The operator of a wafer prober sets the needles' height with one knob on top of the platen. One turn moves the platen 0.75 mm. A dial below the knob has 15 divisions of 0.05 mm, and the operator should be able to stop within one of them by feel.

The knob sits on a plain round steel shaft, 7.96 mm across. Datum is the dial's upper face, 37 mm across, on which the knob rests. The shaft ends 13 mm above it. The dial widens to 51 mm further down, and the knob must not hide more than that from above.

The platen and what it carries weigh about 130 N, estimated. With 4.8 mm thread radius and 0.2 for slope and friction, turning takes 130 x 0.0048 x 0.2 = 0.12 Nm, plus some drag from the belts.

It is used with bare or gloved fingers, and wiped with alcohol. It must come off for service. 150 a year.

Fine setting by feel needs a rim that moves far enough for each division. At 36 mm diameter one division is 36π / 15 = 7.5 mm at the fingertips, and 0.12 Nm needs only 0.12 / 0.018 = 7 N.

I turn the knob from 6061 and anodise it clear, so it bears wiping with alcohol. It is 20 mm high. The lower part is knurled for gloved fingers, up to 14 mm above the dial. Above a narrow neck follows a 38 mm rim with a fine groove. At that width the knob stays well inside the 51 mm dial.

The 8 mm bore is blind and 15 mm deep. The shaft reaches 13 mm in, so the knob comes to rest on the dial and not on the shaft's end, and the top stays closed.

An M4 set screw, 7 mm above the lower face, holds it on the round shaft and lets it come off for service. The edges are tumbled.

The model, in build123d:

```python
"""Lift knob. Knurled below its rim, which has a fine groove; the knurl isn't modelled. The dial's upper face lies at z = 302."""

from build123d import *

SMALL_BEARING = (8, 12.5, 22, 7)
KNOB_D, KNOB_Z, KNOB_TOP, KNURL_TOP, KNOB_BORE_TOP = 36, 302, 322, 316, 317
KNOB_SCREW_Z = KNOB_Z + 7


def across(axis, at):
    return {"z": Plane.XY.offset(at), "x": Plane.YZ.offset(at), "y": Plane.XZ.offset(-at)}[axis]


def pull(sketch, start, end, axis="z", mode=Mode.ADD, frame=Location()):
    """Extrudes a sketch from start to end along an axis of the frame."""
    plane = Plane(frame * across(axis, start).location)
    extrude(plane.from_local_coords(sketch), end - start, dir=plane.z_dir * (-1 if axis == "y" else 1), mode=mode)


def corners(u0, u1, v0, v1):
    return [(u0, v0), (u1, v0), (u1, v1), (u0, v1)]


def rods(points, d, start, end, axis="z", mode=Mode.ADD, frame=Location()):
    with BuildSketch() as circles:
        with Locations(*points):
            Circle(d / 2)
    pull(circles.sketch, start, end, axis, mode, frame)


def bores(points, d, start, end, axis="z", frame=Location()):
    rods(points, d, start, end, axis, Mode.SUBTRACT, frame)


def turned(profile, mode=Mode.ADD, at=(0, 0)):
    """Revolves a profile of (diameter, z) about an upright axis."""
    with BuildSketch(Plane.XZ) as half:
        Polygon(*[(d / 2, z) for d, z in profile], align=None)
    revolve(Pos(*at) * half.sketch, Axis((*at, 0), (0, 0, 1)), mode=mode)


ORIGIN = [(0, 0)]

with BuildPart() as knob:
    turned([(0, KNOB_Z), (KNOB_D - 1, KNOB_Z), (KNOB_D, KNOB_Z + 0.5), (KNOB_D, KNURL_TOP), (KNOB_D - 2, KNURL_TOP), (KNOB_D - 2, KNOB_TOP - 4), (KNOB_D + 2, KNOB_TOP - 4),
            (KNOB_D + 2, KNOB_TOP - 1.5), (KNOB_D - 1, KNOB_TOP), (0, KNOB_TOP)])
    turned(corners(KNOB_D, KNOB_D + 4, KNOB_TOP - 2.5, KNOB_TOP - 2), Mode.SUBTRACT)
    bores(ORIGIN, SMALL_BEARING[0], KNOB_Z, KNOB_BORE_TOP)
    bores([(0, KNOB_SCREW_Z)], 4, 0, KNOB_D, "y")

result = knob.part
```
